The body of a training quadcopter is a cage with one upright wall on each side, and both walls should be the same piece. Coordinates are (y toward the tail, z above ground) in mm.

- It stands on a plate at z = 4. M3 screws at (−65, 10.5), (−31.5, 10.5) and (71, 10.5) enter cross spacers.
- M3 screws at (−60, 42.7), (−27.3, 33) and (38.5, 33) hold a soft cover, whose top is at z = 47 over the camera and 38 behind it.
- Camera: M2 pivot at (−48, 24.5), second M2 hole 6 below it, tilt 0 to 45°.
- A sloping 2 mm plate at (68, 29.5), falling 50° toward the tail, needs holding by its 8.5 wide end.
- Boards wider than the cage stick out sideways between y = −18 and 18, up to z = 25.5.
- Four arms lie on the plate at z = 4 and run out diagonally, their tops at z = 9. With the plate that clamps them they cross the walls between y = −22 and 22, up to z = 11. Further out, the front arms pass below the line of the screws at y = −31.5.
- A 0.2 kg battery lies on top under a 20 mm strap, at up to 10 g.
- 600 a year, at low cost.

With every fixing in one plane and both sides alike, this is a flat routed outline: 2 mm phenolic laminate, turned to face either way.

Three legs stand on the plate below and take the downward load directly. Between the middle and rear legs a long bay opens up to z = 28, so wide boards pass under the rail. The top edge follows the cover, and the battery rests on laminate instead of on the soft roof.

The battery puts about 10 N on each wall. Over the 102 mm between legs that is 256 N mm. The 5.4 mm strip above the strap slots alone has 9.7 mm³, so it sees 26 MPa. Each of the two strap slots is 2 mm wide and 23 mm long.

The camera gets a 2.2 mm pivot hole and a 90° arc slot at 6 mm radius. A round-ended slot 2.3 mm wide takes the sloping plate's tab.

The model, in CadQuery:

```python
"""Side plate, drawn flat: x here is the brief's y, y is its z, and z is the thickness."""

import math

import cadquery as cq

M3_HOLE = 3.2
M2_HOLE = 2.2
PLATE_T = 2
FOOT_T = 2
BASE_Z = FOOT_T
ARM_Z = BASE_Z + PLATE_T
HOOD_Z, ROOF_Z, TAIL_Z = 47, 38, 36.5
MOUNT_YS, MOUNT_Z = (-65, -31.5, 71), 10.5  # a straight 2 mm driver passes over the front arms to the middle screws
LEG_HALF, LEG_KNEE_R = 4.1, 6
SOLE_HALF, SOLE_R = 3.5, 2.5
LUG_AT = (-60, 42.7)
TIE_BARS = [(-27.3, 33), (38.5, 33)]
HOOD_FRONT, HOOD_BACK, ROOF_FRONT, ROOF_BACK, TAIL_FRONT = -63.3, -44.3, -29, 43.7, 45.3
RAIL_Z = 28  # 2.5 mm above the wide boards
SIDE_TOP = [(-70.3, 18.5, 2), (-74.7, 21.7, 1.5), (-76.4, 27.3, 1.5), (-74.3, 32, 1.5), (-70.7, 32.8, 1.5), (HOOD_FRONT, HOOD_Z, 1),
            (HOOD_BACK, HOOD_Z, 1), (ROOF_FRONT, ROOF_Z, 1), (ROOF_BACK, ROOF_Z, 1), (TAIL_FRONT, TAIL_Z, 1), (57.7, TAIL_Z, 1.5),
            (60.3, ROOF_Z, 1.5), (65.5, 37.7, 5), (73, 35.2, 2), (76.2, 33, 1), (73.2, 16.5, 3)]
SIDE_BAY = [(62.8, 23.7, 1.5), (56, RAIL_Z, 1.5), (46, RAIL_Z, 2), (43.5, 26.7, 2), (34.5, 26.7, 2), (32, RAIL_Z, 2), (-26, RAIL_Z, 3), (-31, 23.5, 3)]
SIDE_ARCH = [(-39.9, 25.2, 1.8), (-45.3, 24.2, 2.2), (-44.8, 15, 3), (-51.5, 15.3, 6), (-56.3, 19.2, 5), (-62.8, 17.3, 3)]
SIDE_WINDOW = [(-63, 29.7, 1), (-58, 38, 2), (-53.5, 38.6, 2), (-46.8, 35.7, 1), (-46, 32.4, 1), (-61.3, 26.8, 1)]
SIDE_SLOTS = [((-44.7, 41.6), (-34, 35.5)), ((-18, 31.6), (3.3, 31.6)), ((8.3, 31.6), (29.6, 31.6))]
SIDE_SLOT_W = 2
CAMERA_AT, CAMERA_LOCK_R, CAMERA_ARC = (-48, 24.5), 6, 90  # 28 mm FPV camera on M2 screws
TAIL_AT, TAIL_ANGLE = (68, 29.5), 50
TAB_SLOT = (7.7, PLATE_T + 0.3)  # between centres, wide


def outline(corners):
    """A face from clockwise corners (x, y, radius)."""
    points = [c[:2] for c in reversed(corners)]
    sketch = cq.Sketch().polygon(points + points[:1])
    for x, y, radius in corners:
        sketch = sketch.reset().vertices(cq.selectors.NearestToPointSelector((x, y, 0))).fillet(radius)
    return sketch.reset()


def leg(y):
    """Corners of a leg's end, from back to front. Its sole stands on the base plate."""
    return [(y + LEG_HALF, MOUNT_Z, LEG_KNEE_R), (y + SOLE_HALF, ARM_Z, SOLE_R), (y - SOLE_HALF, ARM_Z, SOLE_R), (y - LEG_HALF, MOUNT_Z, LEG_KNEE_R)]


def polar(radius, angle):
    """The point at a radius and an angle in degrees."""
    return radius * math.cos(math.radians(angle)), radius * math.sin(math.radians(angle))


front, middle, rear = MOUNT_YS
corners = SIDE_TOP + leg(rear) + SIDE_BAY + leg(middle) + SIDE_ARCH + leg(front)
mounts = [(y, MOUNT_Z) for y in MOUNT_YS]

plate = cq.Workplane("XY").placeSketch(outline(corners)).extrude(PLATE_T)
plate = plate.cut(cq.Workplane("XY").placeSketch(outline(SIDE_WINDOW)).extrude(PLATE_T))
plate = plate.cut(cq.Workplane("XY").pushPoints([*mounts, *TIE_BARS, LUG_AT]).circle(M3_HOLE / 2).extrude(PLATE_T))

for a, b in SIDE_SLOTS:
    angle = math.degrees(math.atan2(b[1] - a[1], b[0] - a[0]))
    plate = plate.cut(
        cq.Workplane("XY")
        .center((a[0] + b[0]) / 2, (a[1] + b[1]) / 2)
        .slot2D(math.dist(a, b) + SIDE_SLOT_W, SIDE_SLOT_W, angle)
        .extrude(PLATE_T)
    )

# camera pivot and its curved locking slot
camera = cq.Workplane("XY", origin=(*CAMERA_AT, 0))
plate = plate.cut(camera.circle(M2_HOLE / 2).extrude(PLATE_T))
inner, outer = CAMERA_LOCK_R - M2_HOLE / 2, CAMERA_LOCK_R + M2_HOLE / 2
start, mid, end = 180, 180 + CAMERA_ARC / 2, 180 + CAMERA_ARC
plate = plate.cut(
    cq.Workplane("XY", origin=(*CAMERA_AT, 0))
    .moveTo(*polar(outer, start))
    .threePointArc(polar(outer, mid), polar(outer, end))
    .tangentArcPoint(polar(inner, end), relative=False)
    .threePointArc(polar(inner, mid), polar(inner, start))
    .tangentArcPoint(polar(outer, start), relative=False)
    .close()
    .extrude(PLATE_T)
)

plate = plate.cut(
    cq.Workplane("XY")
    .center(*TAIL_AT)
    .slot2D(sum(TAB_SLOT), TAB_SLOT[1], -TAIL_ANGLE)
    .extrude(PLATE_T)
)

result = plate
```
